- Passes 350 A at 60% duty from a welding cable's pin to the torch neck, and holds both; 1,000 a year.
- Datum: this part's rear end; distances run forward.
- It is held in an insulating holder with a 16.04 mm bore from 6 to 19 mm. Behind that is a pocket 26 mm wide, open to the rear. A 4 mm dowel stands 4 mm out of the front face, 12.5 mm off the axis.
- The cable's pin is plain, 12 mm across, and enters from the rear for 34 mm.
- The neck is a 16 mm tube and enters from the front as far as the pin's shoulder at 34 mm. A 4 mm key stands 3 mm out of it at 50 mm, on the dowel's side.
- Pin and neck must come out with a hand tool.
- A boot covers the front: 46 mm across, to 55 mm.
- A crash twists the neck with up to 8 N m.

The part must grip two round pieces, conduct, and come apart. I turn it from brass C360, which conducts, cuts cleanly and takes threads, and nickel-plate it.

Behind, a 16 mm shank with an M16 x 1 thread passes the holder and takes a nut in the pocket. In front, a 34 mm head runs from 19 to 54 mm and bears on the holder, with a hole for the dowel.

The bore is 12 mm for the pin up to 34 mm, then 16.04 mm for the neck, which gets 20 mm of grip. A 2 mm saw slit opens one side. Three M4 screws close it: one over the pin and two over the neck. The slit ends short of the threaded 8 mm.

Opposite the slit, a slot 4 mm wide and 7 mm deep takes the neck's key. If the clamp slips in a crash, the key bears 8 ÷ 0.008 = 1,000 N and the torch keeps its angle.

CAD program (CadQuery, mm):

```python
"""Torch body."""

import math
import cadquery as cq

LEAD_IN = 0.5
BODY_X = 282
HEAD_X = 301
HEAD_END = 336
NECK_START = 316
CLEAR = {3: 3.4, 4: 4.5, 5: 5.5, 6: 6.6, 8: 9, 10: 11, 12: 13.5}

HEAD_R = 17
BODY_DOWEL = ((-12.5, 0), 4)
PIN_D = 12
BODY_LENGTH = HEAD_END - BODY_X
HEAD_Z = HEAD_X - BODY_X
NECK_Z = NECK_START - BODY_X
NECK_R = 8.02

# A turned profile of (radius, z), anticlockwise, with a lead-in on each square outside corner.
TORCH_BODY = [
    (PIN_D / 2, LEAD_IN), (PIN_D / 2 + LEAD_IN, 0),
    (8 - LEAD_IN, 0), (8, LEAD_IN),
    (8, HEAD_Z),
    (HEAD_R - LEAD_IN, HEAD_Z), (HEAD_R, HEAD_Z + LEAD_IN),
    (HEAD_R, BODY_LENGTH - LEAD_IN), (HEAD_R - LEAD_IN, BODY_LENGTH),
    (NECK_R + LEAD_IN, BODY_LENGTH), (NECK_R, BODY_LENGTH - LEAD_IN),
    (NECK_R, NECK_Z),
    (PIN_D / 2 + LEAD_IN, NECK_Z), (PIN_D / 2, NECK_Z - LEAD_IN),
]
PINCH_X = 11.5
PINCH_SEAT = 6
PINCH_SCREWS = [(PINCH_X, z) for z in (26.5, 39, 48.5)]  # one clamps the cable's pin, two the neck

body = cq.Workplane("XZ").polyline(TORCH_BODY).close().revolve(360, (0, 0, 0), (0, 1, 0))

# screw seats, open to the side
seats = (
    cq.Workplane("XZ", origin=(0, HEAD_R, 0))
    .pushPoints([(x + 4, z) for x, z in PINCH_SCREWS])
    .slot2D(16, 8)
    .extrude(HEAD_R - PINCH_SEAT)
)

# key slot
key_slot = (
    cq.Workplane("XY", origin=(-9, 0, BODY_LENGTH - 7))
    .rect(8, 4.02)
    .extrude(7)
    .edges("|Z")
    .fillet(1.6)
)

# slit
slit = (
    cq.Workplane("XZ", origin=(0, 1, 0))
    .center(24, 58)
    .slot2D(104, 50, 90)
    .extrude(2)
)

# screws
screws = (
    cq.Workplane("XZ", origin=(0, PINCH_SEAT, 0))
    .pushPoints(PINCH_SCREWS)
    .circle(CLEAR[4] / 2)
    .extrude(5.5)
)

# pinch screws, tapped M4 right through the lower jaw
pinch_screws = (
    cq.Workplane("XZ", origin=(0, -1, 0))
    .pushPoints(PINCH_SCREWS)
    .circle(4 / 2)
    .extrude(14)
)

# A dowel is two diameters long, and sits half in each piece.
(dowel_x, dowel_y), dowel_d = BODY_DOWEL
core, deep = dowel_d - 0.2, dowel_d + 1
dowel = (
    cq.Workplane("XZ", origin=(dowel_x, dowel_y, HEAD_Z))
    .polyline([
        (0, 0), (dowel_d / 2, 0), (dowel_d / 2, dowel_d), (core / 2, dowel_d),
        (core / 2, deep), (0, deep + core / 2 * math.tan(math.radians(20))),
    ])
    .close()
    .revolve(360, (0, 0, 0), (0, 1, 0))
)

result = (
    body.cut(seats)
    .cut(key_slot)
    .cut(slit)
    .cut(screws)
    .cut(pinch_screws)
    .cut(dowel)
)
```
